Please design the body of a turning clothes hanger: it spreads ten clips from one central hook. It must stay within a 330 mm circle, keep clips 50 mm apart and hang level.

**Hook.** Measured down from your top face, on the axis: the shank is 8.2 mm across at the top, 7.9 at 15 mm and 6.2 at 23 mm. There a square-backed head begins, 8.1 mm across and 3.5 mm long, with a 25° nose. The head is pressed in from above; the body then hangs on it and turns. A 9.5 mm foot stays above.

**Clips.** Each hangs on a link 4.2 mm thick, whose hook snaps over a 2.8 mm round bar. It needs 8 mm free above the bar and must swing.

**Loads.** 3 N a clip, one-sided washing that tilts the hub by 0.67 Nm, and a 20 N tug on one clip.

Used wet and in the sun; water must run off. Low cost, 300,000 a year.

One PP injection moulding does it all, in an easy-flowing grade with UV stabiliser, as plain PP turns brittle in the sun. Five lobes carry bars at 132 and 73 mm radius, so the closest clips are 59 mm apart and the frame balances.

The bars are inverted channels, 19 mm deep with 1.0 mm walls. They are stiff for their plastic, drain, and pull straight off the core with 9° of flare. The 1.3 mm crowns lead the melt outward from the hub. Ribs across spokes and notches stop the walls from folding in.

Each link bar spans a 6.5 mm window with 8.5 mm free above it. The bar's centre lies 0.6 mm out from the wall's foot, so the mould halves shut off in the window without a slide. A 20 N tug bends it to 20 × 6.5/4/2.16 = 15 MPa.

In the hub, a 15 mm sleeve takes the tilt, braced by five ribs. Below it five separate 8 mm fingers spring 0.75 mm over the head and rest on its back.

CAD program (FreeCAD, mm):

```python
"""Frame. Its walls stand on z = 0; its top face, from which the hook is measured down, is at z = 30."""

import FreeCAD as App
import Part
from FreeCAD import Vector
from math import cos, radians, sin, sqrt, tan

DRAFT = 1
LAND = 0.1  # lean of short steps, for draft
LOBES = 5
LOBE_AT, LOBE_R = 64, 76.5  # centre and radius of a lobe's centre line
PETAL_AT, PETAL_R, PETAL_HALF = 64, 60, 31.5  # a petal's middle, the radius of its two arcs, its half width
NOTCH_R, PETAL_END_R, CORNER_R, CROTCH_R = 12, 6, 3.5, 8
CHANNEL_W, DEPTH, CROWN_R, FLARE = 15.5, 19, 5, 9
LIP, LIP_H, LIP_R = 0.7, 1.3, 0.6  # bead round the foot of every wall
WALL, CROWN_T = 1, 1.3  # hub and crowns are thicker, and lead the melt out to the lobes
RIB_T, RIB_L, RIB_Z, SPOKE_RIBS_AT, NOTCH_RIB_AT = 0.7, 30, 0.5, (19, 38, 58), 116
WINDOW_W, WINDOW_TOP = 6.5, 12.5
BAR_D, BAR_Z, BAR_OUT = 2.8, 2.6, 0.6  # the bar under a window stands BAR_OUT before the wall's foot, to need no slide
CHEEK_T, CHEEK_H = 1.2, 8
HUB_W, HUB_L, HUB_TOP, HUB_R, HUB_EDGE = 18, 20.5, 30, 5, 1
SLEEVE_L, SLEEVE_WALL, MOUTH_D = 15, 1.2, 8.6
FINGER_L, SLIT_W, BORE_D = 8, 1.5, 6.6  # five fingers, slit at the stays; BORE_D between their ends
STAY_T, STAY_Z, STAY_GAP = 1.1, 7, 1.5  # ribs that stay the sleeve: tip, foot, and room round the fingers


def slope(angle):
    return tan(radians(angle))


def polar(radius, angle):
    return Vector(radius * cos(radians(angle)), radius * sin(radians(angle)), 0)


SECTOR = 360 / LOBES
PETAL_OFF = PETAL_R - PETAL_HALF
ARC_CENTRE = polar(PETAL_AT, SECTOR / 2) + polar(PETAL_OFF, SECTOR / 2 + 90)
CROTCH_AT = ARC_CENTRE.x + sqrt((PETAL_R + CHANNEL_W / 2 + CROTCH_R) ** 2 - ARC_CENTRE.y**2) - CROTCH_R
TIP_AT = LOBE_AT + LOBE_R - CHANNEL_W / 2
STATIONS = [  # origin under the bar, +X into the channel
    App.Placement(polar(radius, k * SECTOR), App.Rotation(Vector(0, 0, 1), k * SECTOR + turn))
    for radius, turn in ((TIP_AT - BAR_OUT, 0), (CROTCH_AT + BAR_OUT, 180))
    for k in range(LOBES)
]
SWIVEL_L = SLEEVE_L + FINGER_L
SLEEVE_END_D = MOUTH_D - 2 * SLEEVE_L * slope(DRAFT / 2)


def placed(tool, places):
    """Copies of a tool, one at each place."""
    copies = []
    for place in places:
        copy = tool.copy()
        copy.Placement = place * tool.Placement
        copies.append(copy)
    return copies


def around(tool, radius=0, start=0):
    """Five of a tool, each turned to its place round the axis."""
    angles = [start + k * SECTOR for k in range(LOBES)]
    return placed(tool, [App.Placement(polar(radius, a), App.Rotation(Vector(0, 0, 1), a)) for a in angles])


def block(length, width, z, height, taper):
    """A block centred on the axis, standing on z, its four sides leaning in by the taper."""
    x, y = length / 2, width / 2
    lean = height * slope(taper)
    wedge = Part.makeWedge(
        -x, z, -y, lean - y, lean - x,
        x, z + height, y, y - lean, x - lean,
    )
    return wedge.rotated(Vector(0, 0, 0), Vector(1, 0, 0), 90)


def round_top(shape, radius):
    """The shape with all edges of its top face filleted."""
    top = max(shape.Faces, key=lambda face: face.CenterOfMass.z)
    return shape.makeFillet(radius, top.Edges)


def beside(a, from_a, b, from_b):
    """The point at these distances from a and b, on the right of the way from a to b."""
    way = b - a
    ahead = way * (1 / way.Length)
    along = (from_a**2 - from_b**2 + way.Length**2) / (2 * way.Length)
    return a + ahead * along + Vector(ahead.y, -ahead.x, 0) * sqrt(from_a**2 - along**2)


def ring(arcs, grow, z=0):
    """A closed wire of tangent arcs, counterclockwise, grown by so much; hollow arcs have a negative radius."""
    normals = [  # where each arc meets the next
        (c1 - c0) * (1 / (r0 - r1)) for (c0, r0), (c1, r1) in zip(arcs, arcs[1:] + arcs[:1])
    ]
    edges = []
    for i, (centre, radius) in enumerate(arcs):
        first, last = normals[i - 1], normals[i]
        middle = first + last
        middle = middle * (1 / middle.Length)
        points = [centre + n * (radius + grow) + Vector(0, 0, z) for n in (first, middle, last)]
        edges.append(Part.Arc(*points).toShape())
    return Part.Wire(edges)


def prism(arcs, grow, height, lean=0):
    """The solid inside a ring, grown by a further lean at its top."""
    foot = ring(arcs, grow)
    if lean == 0:
        return Part.Face(foot).extrude(Vector(0, 0, height))
    return Part.makeLoft([foot, ring(arcs, grow + lean, height)], True, True)


def plan(inset, height, flare=0):
    """The five-lobed outline and its ten openings, raised from the foot of the walls."""
    half = CHANNEL_W / 2
    lean = height * slope(flare)

    outline = []
    reach = LOBE_R + half + NOTCH_R
    for k in range(LOBES):
        lobe, following = polar(LOBE_AT, k * SECTOR), polar(LOBE_AT, (k + 1) * SECTOR)
        outline += [(lobe, LOBE_R + half), (beside(lobe, reach, following, reach), -NOTCH_R)]

    above, below = Vector(PETAL_AT, PETAL_OFF, 0), Vector(PETAL_AT, -PETAL_OFF, 0)
    reach = PETAL_R - half - PETAL_END_R
    petal_opening = [
        (below, PETAL_R - half),
        (beside(above, reach, below, reach), PETAL_END_R),
        (above, PETAL_R - half),
        (beside(below, reach, above, reach), PETAL_END_R),
    ]

    lobe = Vector(LOBE_AT, 0, 0)
    left, right = ARC_CENTRE, Vector(ARC_CENTRE.x, -ARC_CENTRE.y, 0)
    from_lobe, from_petal = LOBE_R - half - CORNER_R, PETAL_R + half + CORNER_R
    lobe_opening = [
        (lobe, LOBE_R - half),
        (beside(lobe, from_lobe, left, from_petal), CORNER_R),
        (left, -PETAL_R - half),
        (Vector(CROTCH_AT + CROTCH_R, 0, 0), CROTCH_R),
        (right, -PETAL_R - half),
        (beside(right, from_petal, lobe, from_lobe), CORNER_R),
    ]

    return (
        prism(outline, -inset, height, -lean)
        .cut(around(prism(lobe_opening, inset, height, lean)))
        .cut(around(prism(petal_opening, inset, height, lean), start=SECTOR / 2))
    )


def frame_form(inset=0):
    """Bars and hub as a solid: their skin, or what lies so far under it."""
    crown_inset = inset * CROWN_T / WALL
    hub = block(
        HUB_W - 2 * crown_inset,
        HUB_L - 2 * crown_inset,
        DEPTH - CROWN_R,
        HUB_TOP - crown_inset - DEPTH + CROWN_R,
        DRAFT,
    )
    shoulders = [
        edge for edge in hub.Edges
        if edge.BoundBox.ZMin > DEPTH and edge.BoundBox.XLength < 0.01
    ]
    hub = hub.makeFillet(HUB_R - crown_inset, shoulders)
    ends = [face for face in hub.Faces if abs(face.CenterOfMass.y) > HUB_L / 3]
    rims = [edge for face in ends for edge in face.Edges if edge.BoundBox.ZMax > DEPTH]
    hub = hub.makeFillet(HUB_EDGE, rims)
    form = round_top(plan(inset, DEPTH - crown_inset, FLARE), CROWN_R - inset)
    return form.fuse(hub)


def swivel_bore(wall=0, short=0):
    """The hub's bore, or with a wall the sleeve and fingers round it."""
    profile = [
        (0, -short),
        (0, -SWIVEL_L),
        (BORE_D / 2 + wall, -SWIVEL_L),
        (SLEEVE_END_D / 2 + wall, -SLEEVE_L),
        (MOUTH_D / 2 + wall, -short),
        (0, -short),
    ]
    # drawn in the plane of a stay, which hides the seam
    points = [polar(radius, SECTOR / 2) + Vector(0, 0, HUB_TOP + z) for radius, z in profile]
    return Part.Face(Part.makePolygon(points)).revolve(Vector(0, 0, 0), Vector(0, 0, 1), 360)


# from the sleeve to the petals' tips, clear of the fingers
stay = block(RIB_L, STAY_T, STAY_Z, HUB_TOP - STAY_Z, -DRAFT / 2)
gap_r, gap_h = MOUTH_D / 2 + SLEEVE_WALL + STAY_GAP, HUB_TOP - SLEEVE_L
gap = round_top(Part.makeCone(gap_r, gap_r - gap_h * slope(DRAFT), gap_h), STAY_GAP)
stays = [tool.cut(gap) for tool in around(stay, (MOUTH_D + SLEEVE_WALL + RIB_L) / 2, SECTOR / 2)]

# the channels; ribs across spokes and notches keep their walls from folding in under load
room = frame_form(WALL)
spoke_rib = block(RIB_T, RIB_L, RIB_Z, DEPTH, -DRAFT / 2)
for radius in SPOKE_RIBS_AT:
    room = room.cut(around(spoke_rib, radius))
notch_rib = block(RIB_L, RIB_T, RIB_Z, DEPTH, -DRAFT / 2)
room = room.cut(around(notch_rib, NOTCH_RIB_AT, SECTOR / 2)).cut(stays)

lip = round_top(plan(-LIP, LIP_H), LIP_R)

# a bar between two cheeks, which run out in the wall
back, front = BAR_OUT + LAND, -BAR_D / 2 - LAND
cheek = Part.Face(Part.makePolygon([
    Vector(front - LAND, -WINDOW_W / 2, 0),
    Vector(back, -WINDOW_W / 2, 0),
    Vector(back + CHEEK_H * slope(FLARE), -WINDOW_W / 2, CHEEK_H),
    Vector(front, -WINDOW_W / 2, BAR_Z + BAR_D / 2),
    Vector(front - LAND, -WINDOW_W / 2, 0),
])).extrude(Vector(0, -CHEEK_T, 0))
bar = Part.makeCylinder(BAR_D / 2, WINDOW_W, Vector(0, -WINDOW_W / 2, BAR_Z), Vector(0, 1, 0))
anchor = bar.fuse([cheek, cheek.mirror(Vector(0, 0, 0), Vector(0, 1, 0))])

window = Part.makeBox(
    CHANNEL_W / 2, WINDOW_W, 2 * WINDOW_TOP, Vector(-CHANNEL_W / 4, -WINDOW_W / 2, -WINDOW_TOP)
)
frame = (
    frame_form()
    .fuse(lip)
    .cut(room)
    .cut(placed(window, STATIONS))
    .fuse(placed(anchor, STATIONS))
)
# The sleeve bears the tilt of an uneven load; the fingers under it spring over the hook's head and rest on it
frame = frame.fuse(swivel_bore(SLEEVE_WALL, CROWN_T / 2)).cut(swivel_bore())
slit = block(2 * (SLEEVE_WALL + LAND), SLIT_W, HUB_TOP - SWIVEL_L, FINGER_L - 2 * LAND, DRAFT)
frame = frame.cut(around(slit, MOUTH_D / 2, SECTOR / 2))

result = frame.removeSplitter()
Part.show(result)
```
